The last bevel gear pair in a robot's wrist drives the tool axis's reducer through this short shaft. All places are measured along it from the point where the gear axes cross. The gear has a 12 mm bore from 19 to 41.5 mm, with a shim behind it. Two ball bearings, 12 × 24 × 6, with 18 to 33 µm of internal clearance, sit from 42 to 48 and from 93 to 99. The reducer's input sleeve, also bored 12, runs from 107 to 138. Both bores have a keyway 4 mm wide. The shaft turns at 4,300 rpm in oil with 4 N·m at peak, and must not creep toward the gear. 1,500 are made a year.

Everything that this shaft carries has a 12 mm bore, so the work lies in fits and in fixing it lengthwise. It is turned from C45 bar, 111 mm long, from 19 to 130.

A collar 15 mm across, from 99 to 105, rests against the front bearing's inner ring and keeps the shaft from creeping toward the gear. It ends 2 mm short of the reducer's sleeve. From 42 to 99 the journal measures 12.004 mm, a light press that uses up little of the bearings' clearance. Both ends are 11.98 mm, so the gear and the sleeve slide on, and the gear end passes through the bearings freely.

Each end has a milled seat for a 4 × 4 × 14 key, 2.5 mm deep. On the 9.5 mm left there, 4 N·m gives about 24 MPa.

CAD program (CadQuery, mm):

```python
"""Input shaft."""

import cadquery as cq

SHAFT_LIGHT = 0.002
MITRE_BACK = 42
KEY_W, KEY_L, KEY_SEAT = 4, 14, 2.5  # DIN 6885
D, START, END = 12, 19, 130
KEYS_AT = (32, 119)
SEAT = (MITRE_BACK, 99)
COLLAR_END = 105
COLLAR_D = 15
EDGE = 0.3

r = D / 2 - 0.01
journal = D / 2 + SHAFT_LIGHT
collar = COLLAR_D / 2

# A turned outline with a chamfer on each square outside corner
shaft = (
    cq.Workplane("XZ")
    .polyline([
        (0, START),
        (r - EDGE, START),
        (r, START + EDGE),
        (r, SEAT[0]),
        (journal, SEAT[0] + 0.2),
        (journal, SEAT[1]),
        (collar - EDGE, SEAT[1]),
        (collar, SEAT[1] + EDGE),
        (collar, COLLAR_END - EDGE),
        (collar - EDGE, COLLAR_END),
        (r, COLLAR_END),
        (r, END - EDGE),
        (r - EDGE, END),
        (0, END),
    ])
    .close()
    .revolve(360, (0, 0), (0, 1))
)

key_seats = (
    cq.Workplane("YZ", origin=(D / 2 - KEY_SEAT, 0, 0))
    .pushPoints([(0, z) for z in KEYS_AT])
    .slot2D(KEY_L, KEY_W, 90)
    .extrude(KEY_SEAT + 0.5)
)

result = shaft.cut(key_seats)
```
